- Job: keeps five crimped contacts from being pushed back out of a car connector's nose, and gives the shrink sleeves on their wires something to seal to.
- Datum, mm: z back from the nose's rim; x left, y up, seen on the mating face.
- Contact shoulders all lie at z 44.65. Behind them barrels run to z 55: 5.2 thick at (±7.85, 6.8) and (0, -10.6), 2.4 thick at (±10.65, -5.6).
- The nose offers a 39.2 bore and two spacers ending at z 44.65, with holes for 2.9 screws at (0, -1) and (0, 13). A soft seal lies in front.
- It is threaded on the wires before crimping: 4.8 cores on the thick barrels, 2.3 on the thin. The contact at (0, -10.6) takes a 2.3 lead as well.
- Sleeves shrink from 12, 8 and, at (0, -10.6), 16.
- Push when plugging in: up to 100 N in all.
- Live parts at 230 V; 30,000 a year.

A stiff insulating plate is wanted, so it is a 4 mm disc of PA6-GF30 V0, 39 mm across, which drops into the nose's bore with 0.1 mm to spare all round. It bears on the two spacers and the contact shoulders in one plane, so the screws cannot crush the seal.

Each hole is 0.3 mm wider than its barrel. That lets the barrel through but leaves the shoulder resting on the plate. The earth hole has a second, 2.6 mm hole running into it, 3 mm to the side, so core and lead can be threaded together.

Around every contact hole a collar stands 4 mm high, as a seat for the sleeve: 8.2 mm across for power, 5.8 for signal and 10.6 for earth, which has to surround both holes. All features face one way or run straight through, so a plain two-part mould makes it.

The part in CadQuery (millimetres):

```python
"""Contact retainer. z = 0 is its front face, which lies at z 44.65 from the nose's rim; x and y are the brief's."""

import cadquery as cq

SLOPE = 0.01  # draft of moulded faces
SIGNAL_D = 2.3
LINE, NEUTRAL, EARTH, PROXIMITY, CONTROL_PILOT = (-7.85, 6.8), (7.85, 6.8), (0, -10.6), (-10.65, -5.6), (10.65, -5.6)  # SAE J1772: to the left and up, seen on the face
CONTACTS = {  # SAE J1772 pin; diameters of its bore, the fingers, body, crimp barrel, its bore, the retainer's collar and the tube; the fingers' tip
    "power": dict(at=[LINE, NEUTRAL], pin=3.6, bore=3.7, fingers=5.7, body=8, barrel=5.2, wire=3.5, collar=8.2, tube=9.9, tip=7),
    "earth": dict(at=[EARTH], pin=2.8, bore=2.9, fingers=4.7, body=7, barrel=5.2, wire=3.8, collar=10.6, tube=9, tip=5.5),
    "signal": dict(at=[PROXIMITY, CONTROL_PILOT], pin=1.5, bore=1.8, fingers=3.3, body=4.8, barrel=2.4, wire=1.3, collar=5.8, tube=6.6, tip=10),
}
RETAINER_D = 39
RETAINER_T = 4
RETAINER_SCREWS = [(0, -1), (0, 13)]


def post(at, d, start, end, slope=SLOPE):
    """A boss or core pin along z at each point, d across at start, which widens toward end by slope."""
    height = abs(end - start)
    direction = cq.Vector(0, 0, 1 if end > start else -1)
    cone = cq.Solid.makeCone(d / 2, d / 2 + height * slope, height, cq.Vector(0, 0, start), direction)
    return cq.Workplane("XY").pushPoints(at).eachpoint(lambda loc: cone.moved(loc))


retainer = post([(0, 0)], RETAINER_D, 0, RETAINER_T, -SLOPE)
for c in CONTACTS.values():
    retainer = retainer.union(post(c["at"], c["collar"], 8, RETAINER_T))
    retainer = retainer.cut(post(c["at"], c["barrel"] + 0.3, 0, 8))

# the switch's earth lead passes beside the core
retainer = retainer.cut(post([(EARTH[0] + 3, EARTH[1])], SIGNAL_D + 0.3, 0, 8))

retainer = retainer.cut(cq.Workplane("XY").pushPoints(RETAINER_SCREWS).circle(1.6).extrude(RETAINER_T))

result = retainer
```
